A wafer pod is set down on a sliding plate at a load port, by hand or by a hoist. Three pins in the plate bring it to its exact place. Design the pin.

- The pod's foot lies on the plate and carries the weight. Each pin enters a recess of Ø12.4 mm, 14 mm deep.
- The plate has a reamed through hole of Ø8 mm for each pin. At its thinnest it is 12 mm thick, and nothing may stand out below.
- A pod set down 2.5 mm off must slide home by itself.
- If a pod jams, the slide's whole push of 110 N may act sideways on one pin.
- The pins are wiped clean and must not rust or shed paint.
- Nine to a tool, 360 a year.

The recess asks for a Ø12 mm head, which leaves 0.2 mm all round. It stands 13 mm high, 1 mm short of the recess's end, so the pod rests on the plate and not on the pins.

The lowest 8 mm are cylindrical and locate the pod. Above them a cone narrows to Ø7 mm over 4 mm of height. A pod can be (12.4 − 7) / 2 = 2.7 mm off and still meet this slope.

Below, a Ø7.96 mm stem is glued into the hole. It is 11 mm long, so it ends inside the thinnest plate. The step from stem to head sets the height. With 110 N at the top of the cylinder, the stem bends at 110 × 8 / 49.5 = 18 MPa.

Bare 304 stainless needs no coating that could wear off. The pin is round throughout and is turned in two chuckings.

CAD program (FreeCAD, mm):

```python
"""Pod pin."""

import FreeCAD as App
import Part
from FreeCAD import Vector

POD_PIN_D = 12
GLUE_GAP = 0.04


def turned(*profile):
    """Revolves the closed profile of (diameter, z) about z; a third number is the chamfer at that corner."""
    corners, points = [Vector(p[0] / 2, 0, p[1]) for p in profile], []
    for k, corner in enumerate(corners):
        beside = (corners[k - 1], corners[(k + 1) % len(corners)])
        points += [corner + (other - corner).normalize() * profile[k][2] for other in beside] if len(profile[k]) > 2 else [corner]
    section = Part.Face(Part.makePolygon(points + points[:1]))
    return section.revolve(Vector(0, 0, 0), Vector(0, 0, 1), 360)


pin = turned((0, -11), (8 - GLUE_GAP, -11, 0.5), (8 - GLUE_GAP, 0), (POD_PIN_D, 0), (POD_PIN_D, 8), (7, 12), (3, 13), (0, 13))

result = pin
Part.show(result)
```
